The domed lid of a drone's battery bay is hinged on one side. Opposite the hinge a hand-turned latch has to draw it down on its soft seal and hold it in flight.

Measured from the pivot, on the flat top of a fixed post:
- The dome's surface is level with the post's top 15 mm inward, and rises toward the lid's centre.
- Pivot: a shoulder screw, 4 mm across and 3.5 mm long under its head, with a sprung washer that gives the friction.
- Stop: a 4 mm peg standing on the post, 7 mm inward and 7 mm to one side. It should stop the latch both shut and a quarter turn open.
- The seal lifts the lid at the latch with 15 N.
- Worked by a finger, with gloves, in rain. 50 a year.

A flat turn button does all of this in one piece, if its outline suits the peg. The peg's near faces lie 5 mm from the pivot in both directions, so a bar 10 mm wide meets it with one flank when shut and again after 90°.

The round nose reaches 15 mm inward, where the dome is level with the post. As it swings in, the dome's slope acts as the ramp that draws the lid down.

Sheet of 2.66 mm leaves 0.84 mm under the screw's head for the sprung washer. At the 4.1 mm pivot hole, 15 N x 15 mm on a section 5.9 mm wide gives about 32 MPa, far below yield.

The tail runs 21 mm outward and folds down into a wing for the finger, with 2 mm rounded corners. The fold is why I choose 5052, which bends without cracking; the inner radius is one thickness. Laser cutting and one bend need no die. Anodising takes care of the rain.

The model, in build123d:

```python
"""Latch."""

from build123d import *

LATCH_NOSE = 15
LATCH_TAIL = 20
LATCH_WING = 11
LATCH_W = 10
LATCH_T = 2.66
LATCH_WING_CORNER = 2
LINK_HOLE = 4.1
UP = (Align.CENTER, Align.CENTER, Align.MIN)


def folded(points, thickness):
    """The section of a folded sheet along its middle line; the inner bend radius is one thickness."""
    with BuildSketch() as section:
        with BuildLine():
            FilletPolyline(*points, radius=1.5 * thickness)
        trace(line_width=thickness)
    return section.sketch


nose, mid = LATCH_W / 2 - LATCH_NOSE, LATCH_T / 2
with BuildPart() as latch:
    with BuildSketch(Plane.XZ):
        add(folded([(nose, mid), (LATCH_TAIL, mid), (LATCH_TAIL, -LATCH_WING)], LATCH_T))
    extrude(amount=LATCH_W / 2, both=True)
    fillet(latch.edges().filter_by(Axis.X).group_by(Axis.Z)[0], LATCH_WING_CORNER)
    with Locations((nose, 0)):
        Cylinder(LATCH_W / 2, LATCH_T, align=UP)
    Hole(LINK_HOLE / 2)

result = latch.part
```
